Design the right side panel of a delivery robot's tower, 3,000 a year. Datum: the floor below the wheel axle's middle; x right, y back, z up.

Outer face at x 203. Neighbours: the base collar below, wall x 200 to 203 at y 0, leaning inboard 0.6 degrees toward both ends, top edge at z 270, falling 0.6 degrees to both ends; the top cover from z 905; the rear skin from y 164; the door's edge at y −170. Cover and rear skin can hide what lies behind them, inboard of x 200. A foam baffle stands under the cover, y −158 to −148.

Uprights face you at x 170, over y −158 to 36 and 133 to 208. M4 threads (y, z): (−140, 915), (2, 915), (174, 300), (174, 615), (174, 880).

We bond a 6 × 40 aluminium stiffening bar inside, y −158 to −118, z 310 to 898. Door gear moves inboard of x 192, ahead of y −10, z 318 to 902.

No visible screws. People lean on it with 150 N; temperatures vary by 25 degrees.

ABS, injection moulded, gives a clean face with everything else on its back. The wall is 3 mm with a rim 10 mm deep, 9 mm along the front, drafted just over a degree.

Three 7 mm lugs drop behind the collar and hold the lower edge. Flanges along the top and rear carry five bosses that reach the uprights. Their screws go in from outside, then disappear under the cover and rear skin.

Only the hole at (174, 880) is round; it places the panel. The lowest boss is 580 mm away, and ABS grows 580 × 0.00008 × 25 = 1.2 mm over that length, so the other holes are slotted 1.5 mm each way. The lower edge, 608 mm from the round hole, also sinks 1.2 mm. The aluminium uprights' growth gives back 0.35 mm, but 0.9 mm of the seam above the collar is gone. Moulding tolerance could close the rest of a 1 mm seam, so this one is 2 mm, with the lower edge at z 272 at y 0, and keeps 1.1 mm.

A leaning hand is met by four cross-shaped rests that touch the uprights. Three stand at z 295, below the door gear, and one at (2, 615), behind it. The bonded bar stiffens the front edge, where no rest can go, but not enough. Between the rest at z 295 and the boss at z 915, 150 N at mid-height bends it 150 × 620³ / (48 × 70,000 × 720) = 15 mm; the ABS helps little, and the door gear is 2 mm away. The bar's designer is therefore asked for a 6 mm steel plate 148 mm wide instead, y −158 to −10 and as tall as the bar, which bends 150 × 620³ / (48 × 210,000 × 2,664) = 1.3 mm and weighs 4 kg. The panel is drawn for this plate and has no ribs in its way. A front rim at x 193, 1 mm from the gear, would still touch it, so the rim ends level with the plate at x 194; that leaves 2 − 1.3 = 0.7 mm. Ribs of 1.8 mm, thinner than the wall to limit sink marks, stiffen the remainder.

The part in CadQuery (millimetres):

```python
"""Right skin."""

import math
import cadquery as cq

HALF_W = 203
WALL = 3
RIB = 1.8
SEAM = 2  # above the collar; warmth closes 0.9 of it
ROOT_R = WALL / 2  # inside corners between walls
DRAFT = 0.6  # degrees, on ribs and bosses; the collar's wall and top edge lean as much
SLOPE = math.tan(math.radians(DRAFT))
BASE_TOP = 270
JAMB_Y, JAMB_X, REAR_SEAM_Y = -168, 193, 163
SKIN_TOP = 904
UPRIGHT_X = 164
UPRIGHT_T = 6
UPRIGHT_OUT = UPRIGHT_X + UPRIGHT_T
FRONT_UPRIGHT_Y = (-158, 36)
SKIN_BOSS_D, SKIN_SEAT_X, SKIN_FLANGE, SKIN_LUG = 11, 194, 19, 7
SKIN_HEAD_ROOM, SKIN_FLOAT = 8.6, 1.5
JAMB_PLATE_T, JAMB_PLATE_Y = 6, (-158, -10)  # steel, bonded inside the front edge
BAFFLE_T = 10
CLEAR = {3: 3.4, 4: 4.5, 5: 5.5, 6: 6.6, 8: 9}  # ISO 273 medium


def both(size, middle=0):
    return (middle - size, middle + size)


def rib(root, tip, ys, zs):
    """A drafted rib that rises along x from root to tip."""
    lean = abs(tip - root) * SLOPE
    width, height = ys[1] - ys[0], zs[1] - zs[0]
    return (
        cq.Workplane("YZ", origin=(root, sum(ys) / 2, sum(zs) / 2))
        .rect(width, height)
        .workplane(offset=tip - root)
        .rect(width - 2 * lean, height - 2 * lean)
        .loft(ruled=True)
    )


SKIN_RESTS, SKIN_LUG_Y = [(-140, 295), (2, 295), (2, 615), (146, 295)], (-140, 20, 146)
SKIN_BOSSES = [*((y, SKIN_TOP + 11) for y in (-140, 2)), *((REAR_SEAM_Y + 11, z) for z in (300, 615, 880))]
SKIN_SLOT_TURNS = (0, 0, 90, 90, None)  # each slot runs along its flange; the last boss is the round one


def skin_outline(x, inset, radius=None):
    front, rear = JAMB_Y + inset, REAR_SEAM_Y - inset
    low = BASE_TOP + SEAM + inset
    points = [
        (0, low),
        (rear, low - rear * SLOPE),
        (rear, SKIN_TOP - inset),
        (front, SKIN_TOP - inset),
        (front, low + front * SLOPE),
    ]
    wire = cq.Wire.makePolygon([cq.Vector(x, y, z) for y, z in points], close=True)
    if radius is None:
        return wire
    return wire.fillet2D(radius, [v for v in wire.Vertices() if abs(v.Y) > 1])


def skin_body(*outlines):
    return cq.Workplane(obj=cq.Solid.makeLoft(list(outlines), True))


def skin_room():
    room = skin_body(skin_outline(JAMB_X, WALL - 0.5, WALL), skin_outline(HALF_W - WALL, WALL - 0.3, WALL))
    return room.faces(">X").edges().fillet(ROOT_R)


def skin_seats(start, end):
    """A body at each of a skin's screws, between two (x, width) sections; all but the last are drawn out to slots."""
    (x0, width0), (x1, width1) = start, end
    seats = cq.Workplane()
    for (y, z), turn in zip(SKIN_BOSSES, SKIN_SLOT_TURNS):
        seat = cq.Workplane("YZ", origin=(x0, y, z))
        if turn is None:
            seat = seat.circle(width0 / 2).workplane(offset=x1 - x0).circle(width1 / 2)
        else:
            seat = (
                seat.slot2D(2 * SKIN_FLOAT + width0, width0, turn)
                .workplane(offset=x1 - x0)
                .slot2D(2 * SKIN_FLOAT + width1, width1, turn)
            )
        seats = seats.union(seat.loft(ruled=True))
    return seats


inside, flange = HALF_W - WALL, (JAMB_X, JAMB_X + WALL)
skin = skin_body(skin_outline(JAMB_X, 0), skin_outline(HALF_W, 0.2)).cut(skin_room())

# flanges, lugs, ribs, rests and screw bosses
top_flange_y = (FRONT_UPRIGHT_Y[0] + BAFFLE_T + 1, REAR_SEAM_Y - 2)
rear_flange_z = (BASE_TOP + 2, SKIN_TOP - 2)
skin = skin.union(rib(*flange, top_flange_y, (SKIN_TOP - 1, SKIN_TOP + SKIN_FLANGE - 0)))
skin = skin.union(rib(*flange, (REAR_SEAM_Y - 1, REAR_SEAM_Y + SKIN_FLANGE), rear_flange_z))
roots = [
    skin.edges(cq.selectors.NearestToPointSelector((flange[1], y, z))).val()
    for y, z in ((sum(top_flange_y) / 2, SKIN_TOP), (REAR_SEAM_Y, sum(rear_flange_z) / 2))
]
skin = skin.newObject(roots).fillet(ROOT_R)
for y in SKIN_LUG_Y:
    edge = BASE_TOP - abs(y) * SLOPE
    skin = skin.union(
        rib(JAMB_X, inside - abs(y) * SLOPE - 0.1, both(WALL / 2, y), (edge - SKIN_LUG, edge + SEAM + 1))
    )
skin = skin.union(rib(inside + 1, inside - 5, both(RIB / 2, 75), (BASE_TOP + 2, SKIN_TOP - 1)))
for z in (380, 520, 660, 800):
    skin = skin.union(rib(inside + 1, inside - 4.5, (JAMB_PLATE_Y[1] + 0.2, REAR_SEAM_Y - 1), both(RIB / 2, z)))
for y, z in SKIN_RESTS:
    skin = skin.union(rib(inside + 1, UPRIGHT_OUT, both(RIB / 2, y), both(6, z)))
    skin = skin.union(rib(inside + 1, UPRIGHT_OUT, both(6, y), both(RIB / 2, z)))
skin = (
    skin.union(
        skin_seats((UPRIGHT_OUT, SKIN_BOSS_D), (SKIN_SEAT_X, SKIN_BOSS_D + 2 * (SKIN_SEAT_X - UPRIGHT_OUT) * SLOPE))
    )
    .cut(skin_seats((UPRIGHT_OUT, CLEAR[5]), (SKIN_SEAT_X, CLEAR[4])))
    .cut(skin_seats((SKIN_SEAT_X, SKIN_HEAD_ROOM), (SKIN_SEAT_X + WALL, SKIN_HEAD_ROOM + 0.2)))
)
# the front rim ends level with the steel plate, clear of the door gear
skin = skin.cut(
    rib(JAMB_X - 1, inside - JAMB_PLATE_T, (JAMB_Y - 1, JAMB_PLATE_Y[0]), (BASE_TOP - 5, SKIN_TOP + 1))
)

result = skin
```
